In a short circuit, neighbouring 400 V bars in a transformer throw each other sideways. Each bar's end must be tied to the core clamps so that the thrust stays off the bushing.

Datum: top of the clamps' flanges, core's mid-plane at y 0.
- Two clamps run along x; each flange has a 13.5 mm hole, at y -150 and y 150.
- Between them the core's yoke stands up 20 mm over a 70 mm width and 10 mm over 118, and is level over 150. Keep 10 mm above it, as the clamps sink in service. Under each brace a glass band 1.5 mm thick is wound round the yoke. The clamps, braces and all, also sink as the coils dry and the tie rods are drawn up again; the springs that press them down then have 1.9 mm of travel left for service.
- The bar's inner face is at y 231, with an M12 hole 32.5 mm up.
- Thrust: 20 kN/m between bars 145 mm apart at 120 kA, over 0.26 m, so about 5 kN along x.
- Live 6 kV studs begin 136 mm up.
- Hot oil; 600 a year.

Live studs above and an earthed core below call for an insulator, and a 5 kN sideways kick calls for a strong one. Densified wood is both, and it can be sawn and drilled without tooling.

The brace is a beam 50 wide, 65 high and 411 long, ending at y 231 where the bar lies flat against it. Two M12 bolts hold it to the flanges, with their heads in counterbores 16 mm deep.

Its underside is notched in three steps, 30, 20 and 10 mm deep, which follow the yoke with 10 mm of air. That leaves 35 mm of height at the middle. Over the glass band the air narrows to 7.5 mm. The springs can use 1.9 mm of that in service, which leaves 5.6 mm for the drying. How far the coils shrink is not known here, so once the rods are drawn up again, check with a feeler that more than 1.9 mm is left over the band; if not, the notch must be cut deeper and wider. With the thrust at y 237, bending at the deepest notch's edge is about 300 N m over 14,600 mm³, or 21 MPa, a small part of the wood's strength.

Threads in wood would strip, so the bar's bolt enters the end grain and finds a steel cross nut in a 22.5 mm hole, 40 mm in.

The part in build123d (millimetres):

```python
"""Bar brace. Lies across both upper clamps; a phase bar is bolted to its end, so that no fault force reaches the bushing.
Drawn upside down: z 0 is its top, and z 65 lies on the clamps' flanges."""

from build123d import *

SKID_H = 80
PAN_T = 6
FLOOR_Z = SKID_H + PAN_T
PACKETS = ((240, 70), (220, 118), (200, 150), (170, 182), (140, 206), (110, 224), (70, 240))  # strip width, stack over it
YOKE_H = PACKETS[0][0]
WINDOW_H = 760
CORE_Z = 135
YOKE_PITCH = WINDOW_H + YOKE_H
CORE_MID = CORE_Z + YOKE_H + WINDOW_H / 2
CLAMP_H = 160
CLAMP_OUT = 20
FLANGE_Y = 150
CLAMP_PITCH = YOKE_PITCH + 2 * CLAMP_OUT
LOW_CLAMP_Z = CORE_MID - CLAMP_PITCH / 2
SHIM_T = 4
FOOT_Z = FLOOR_Z + SHIM_T
FOOT_H = LOW_CLAMP_Z - CLAMP_H / 2 - FOOT_Z
YOKE_GAP = 10
BEAM_HOLE = 13.5
BEAM_SINK_D = 34
BEAM_SINK = 16
BAR_T = 12
FINISH_Y = 225
BRACE_W = 50
BRACE_Y0 = -180
BRACE_Y1 = FINISH_Y + BAR_T / 2
BRACE_DOWEL_IN = 40
BRACE_DOWEL_HOLE = 22.5
BRACE_BOLT_DEPTH = 60
UP, DOWN, FRONT, BACK, LEFT, RIGHT = (0, 0, 1), (0, 0, -1), (0, -1, 0), (0, 1, 0), (-1, 0, 0), (1, 0, 0)
ON = (Align.CENTER, Align.CENTER, Align.MIN)
UNDER = (Align.CENTER, Align.CENTER, Align.MAX)
CUT = Mode.SUBTRACT


def beam_steps(gap):
    """Width and depth of the notches for the packets that stand beyond the clamps, or within a gap of them."""
    steps = [(stack + 4 + 4 * gap, (width - CLAMP_H) / 2 - CLAMP_OUT + gap) for width, stack in PACKETS]
    return [(across, depth) for across, depth in steps if depth > 0]


def cross_beam(width, y0, y1, gap=0):
    """Crosses a yoke with its stepped notch, and is bolted to both clamps."""
    with BuildPart() as part:
        with Locations((0, (y0 + y1) / 2)):
            Box(width, y1 - y0, FOOT_H, align=ON)
        with Locations((0, 0, FOOT_H)):
            for across, depth in beam_steps(gap):
                Box(width, across, depth, align=UNDER, mode=CUT)
        with GridLocations(0, 2 * FLANGE_Y, 1, 2):
            Hole(BEAM_HOLE / 2)
            Cylinder(BEAM_SINK_D / 2, BEAM_SINK, align=ON, mode=CUT)
    return part.part


def toward(way, x, y, z):
    """A place whose Z points the given way."""
    return Pos(x, y, z) * {UP: Rot(), DOWN: Rot(180, 0, 0), FRONT: Rot(90, 0, 0), BACK: Rot(-90, 0, 0), LEFT: Rot(0, -90, 0), RIGHT: Rot(0, 90, 0)}[way]


with BuildPart() as part:
    add(cross_beam(BRACE_W, BRACE_Y0, BRACE_Y1, YOKE_GAP))
    with Locations(toward(BACK, 0, BRACE_Y1, FOOT_H / 2)):
        Hole(BEAM_HOLE / 2, BRACE_BOLT_DEPTH)
    with Locations(toward(RIGHT, 0, BRACE_Y1 - BRACE_DOWEL_IN, FOOT_H / 2)):
        Cylinder(BRACE_DOWEL_HOLE / 2, BRACE_W, mode=CUT)

result = part.part
```
